- Joins a toy robot's left door panel and front wheel to two swinging bars, and shows a fist.
- Datum, in car form: x from the centre plane, y from the rear axle (− forward), z from the floor.
- Bar eyes: 7 mm across, 4.8 mm high, bores 4.1 mm. Their undersides are centred at (33.4, −96.7, 23.7) and (28.5, −87.9, 24.8), and the axes lean 7° forward. They turn 72°. The door covers them from above.
- Wheel: at y −124, z 15.5, inner side at x = 35. It turns with a 2 mm pin whose head, 3 mm across and 0.7 mm high, is on the arm's inner side.
- Door: two bosses, 4.6 mm across, end at x = 33.4, at (y, z) −101, 13.6 and −87.6, 19.4. They are cored for 2.3 × 6 mm tapping screws. A third post, 2.4 mm across, bears on the arm at x = 34.2, at −86, 12.6.
- Ahead of y = −118 stay outside x = 29.4.
- 5 N down anywhere on the arm. 200,000 a year.

The arm is in plain sight and has a modelled hand, so it is ABS, coloured through and moulded.

Its spine is an upright plate 1.5 mm thick, from x 32.7 to 34.2, between wheel and eyes. At the top a shelf 1.8 mm thick, square to the leaning axes, carries the eyes, with two 1.4 mm gussets under it for the 5 N. Two 4 mm pegs rise from it through the bores. They need no heads, since the door closes over them.

The door's bosses sink 0.8 mm into round pockets, which take the shear, and screws from inside clamp 1.3 mm of plate.

The fist starts at x = 29.7. It is hollowed from the wheel's side to walls of 1.5 mm and a face of 2.2 mm, so that it doesn't sink. Inside stands the wheel's boss, bored 2.1 mm, with 4.2 mm of bearing and its end 0.2 mm from the wheel. The pin's head lies in a pocket 0.9 mm deep, below the surface of the fist.

CAD program (build123d, mm):

```python
"""Left forearm."""

import math
from build123d import *

DRAFT = 0.7
CLEAR_D = 2.5
BOSS_D = 4.6
SEAT_T = 1.3  # what each of the door's 2.3 x 6 screws clamps, so that two diameters of it engage
PLAY = 0.1
PIN_D = 2
RUNNING_D = PIN_D + PLAY
LEAD_IN = 0.3
WHEELBASE = 124
FRONT_X = 35
FRONT_AXLE = (-WHEELBASE, 15.5)
DECK_AT, DECK_TILT = (-131, 19.5), 7
BAR_LENGTH = 36
BAR_HEIGHT = 4.8
BAR_SHUT = 16
DRIVE_PIVOT, GUIDE_PIVOT, PIVOT_D = (23.5, 0), (18.6, 8.8), 4


def spot(axis, a, b, t):
    """The point t along an axis, at (a, b) in the other two coordinates."""
    return Vector(*{"x": (t, a, b), "y": (a, t, b), "z": (a, b, t)}[axis])


def polar(centre, r, angle):
    return centre[0] + r * math.cos(math.radians(angle)), centre[1] + r * math.sin(math.radians(angle))


def rect(a0, a1, b0, b1, r=0):
    return [(a, b, r) if r else (a, b) for a, b in ((a0, b0), (a1, b0), (a1, b1), (a0, b1))]


def inset(corners, d):
    """The outline moved inward by d, with mitred corners."""
    ring = [Vector(p[0], p[1]) for p in corners]
    turn = math.copysign(1, sum(p.cross(q).Z for p, q in zip(ring, ring[1:] + ring[:1])))
    out = []
    for i, p in enumerate(ring):
        m, n = (Vector(0, 0, turn).cross(v).normalized() for v in (p - ring[i - 1], ring[(i + 1) % len(ring)] - p))
        q = p + (m + n) * (d / (1 + m.dot(n)))
        out.append((q.X, q.Y, *corners[i][2:]))
    return out


def sketch(axis, corners, t=0):
    """A flat outline square to an axis. A corner (a, b, r) is rounded."""
    ring, ends, edges = [spot(axis, p[0], p[1], t) for p in corners], [], []
    for i, p in enumerate(ring):
        u, v = (ring[i - 1] - p).normalized(), (ring[(i + 1) % len(ring)] - p).normalized()
        r, half = sum(corners[i][2:]), math.radians(u.get_angle(v)) / 2
        ends.append((p + u * (r / math.tan(half)), p + (u + v).normalized() * (r / math.sin(half) - r), p + v * (r / math.tan(half))) if r else (p,))
    for a, b in zip(ends, ends[1:] + ends[:1]):
        edges += [Edge.make_three_point_arc(*a)] if len(a) == 3 else []
        edges += [Edge.make_line(a[-1], b[0])] if (a[-1] - b[0]).length > 1e-6 else []
    return Face(Wire(edges))


def drawn(face, way, draft):
    """A sketch extruded by a vector; its sides lean in by the draft."""
    solid = Solid.extrude(face, way)
    sides = [f for f in solid.faces() if abs(f.normal_at().dot(way.normalized())) < 0.5]
    return solid.draft(sides, Plane(face.center(), z_dir=way), draft) if draft else solid


def pad(axis, corners, start, end, draft=DRAFT):
    return drawn(sketch(axis, corners, start), spot(axis, 0, 0, end - start), draft)


def post(axis, at, d, start, end, draft=DRAFT):
    """A round boss or hole, d across at its start."""
    seat, long = Plane(spot(axis, *at, start), z_dir=spot(axis, 0, 0, end - start)), abs(end - start)
    return Solid.make_cone(d / 2, d / 2 - long * math.tan(math.radians(draft)), long, seat) if draft else Solid.make_cylinder(d / 2, long, seat)


def bore(axis, at, d, mouth, floor, lead=LEAD_IN, draft=0):
    """A hole with a lead-in at its mouth."""
    way, deep = math.copysign(1, floor - mouth), abs(floor - mouth)
    rim = [(0, 0), (d / 2 + lead, 0), (d / 2, lead), (d / 2 - deep * math.tan(math.radians(draft)), deep), (0, deep)]
    seat = Plane(spot(axis, *at, mouth), z_dir=spot(axis, 0, 0, way))
    return Solid.revolve(Face(Wire.make_polygon([seat.from_local_coords((r, 0, t)) for r, t in rim])), 360, Axis(seat.origin, seat.z_dir))


def peg(at, d, foot, top):
    """An upright pivot with a lead-in at its end."""
    way = math.copysign(1, top - foot)
    return post("z", at, d, foot, top - way * LEAD_IN, 0).fuse(post("z", at, d, top - way * LEAD_IN, top, 40))


def block(x0, x1, y0, y1, z0, z1):
    return Solid.make_box(x1 - x0, y1 - y0, z1 - z0, Plane((x0, y0, z0)))


DECK = Plane((0, *DECK_AT), x_dir=(1, 0, 0), z_dir=(0, *polar((0, 0), 1, 90 + DECK_TILT)))


def from_deck(solid):
    return solid.moved(DECK.location)


WRISTS_SHUT = [polar(pivot, BAR_LENGTH, 90 - BAR_SHUT) for pivot in (DRIVE_PIVOT, GUIDE_PIVOT)]
ARM_X, ARM_T = 32.7, 1.5  # the forearm's plate
DOOR_SCREWS, DOOR_SEAT = ((-101, 13.6), (-87.6, 19.4)), 32.1  # from inside, through the forearm
WRIST_T = 1.5
FIST = [(-132.4, 11.2, 1), (-129, 9.6), (-120, 10.2), (-118.4, 12), (-118.4, 19.6), (-121, 21.2), (-129.4, 21.2), (-132.4, 19.8, 1)]
FIST_X = (29.7, 34.2)
FOREARM = [(-120, 11.4), (-110, 11.8), (-106, 9.8), (-82, 10.4), (-82, 26), (-103, 24), (-108, 19.4), (-120, 19)]
WRIST_GUSSETS = ((28, 35.6), (29, 33))

low = -PLAY / 2
(x, y), (u, v) = WRISTS_SHUT
with BuildPart() as arm:
    add(pad("x", FIST, FIST_X[1], FIST_X[0], 2))
    add(pad("x", FOREARM, ARM_X, ARM_X + ARM_T, 0).cut(from_deck(block(20, 50, 0, 70, low - 0.5, 30))))
    add([pad("x", [(y0, 12.4), (y0 + 1.6, 12.4), (y0 + 2.4, 18.6), (y0 + 0.8, 18.6)], ARM_X + 0.1, ARM_X - 1.8, 8) for y0 in (-116.5, -113, -109.5)])  # cuff
    add(pad("x", [(-105, 12.6), (-86, 13), (-85, 18.6), (-101, 17.6), (-104, 16)], ARM_X + 0.1, ARM_X - 1.4, 20))  # bracer
    add(pad("x", [(-124, 10.6), (-113.5, 8.2), (-116, 11.9), (-124, 12)], FIST_X[1], FIST_X[0] + 1, 1))  # thumb
    add([pad("x", [(-133, z - 0.5), (-131.9, z), (-133, z + 0.5)], 28, FIST_X[1] + 1, 1) for z in (13.2, 15.5, 17.8)], mode=Mode.SUBTRACT)  # between the fingers
    add(pad("x", inset([p[:2] for p in FIST], 1.5), FIST_X[1], FIST_X[0] + 2.2, 2), mode=Mode.SUBTRACT)
    add(post("x", FRONT_AXLE, BOSS_D, FIST_X[0] + 2, FRONT_X - 0.2))
    add([post("x", FRONT_AXLE, RUNNING_D, 20, 40, 0), post("x", FRONT_AXLE, 4, 20, FIST_X[0] + 0.9, 0)], mode=Mode.SUBTRACT)
    add([from_deck(pad("x", rect(y - 3.2, v + 3, low - WRIST_T - 0.3, low), ARM_X + ARM_T / 2, end, 0.55)) for end in (u - 2.8, x + 2.8)])
    add([from_deck(pad("x", rect(at - 0.7, at + 0.7, -12, low - 1), ARM_X, u - 2, 0.55) & pad("y", [(reach, low - 1), (ARM_X, low - 1), (ARM_X, -12)], 0, 60, 0)) for reach, at in WRIST_GUSSETS])
    add([from_deck(peg(at, PIVOT_D, low - 0.5, BAR_HEIGHT)) for at in WRISTS_SHUT])
    add([post("x", at, BOSS_D + 2.2, ARM_X + 0.1, DOOR_SEAT, 0) for at in DOOR_SCREWS])
    add([hole for at in DOOR_SCREWS for hole in (post("x", at, CLEAR_D, 20, 40, 0), post("x", at, BOSS_D + 0.2, DOOR_SEAT, 29, 0), bore("x", at, BOSS_D + 0.1, ARM_X + ARM_T, DOOR_SEAT + SEAT_T, 0.2))], mode=Mode.SUBTRACT)

result = arm.part
```
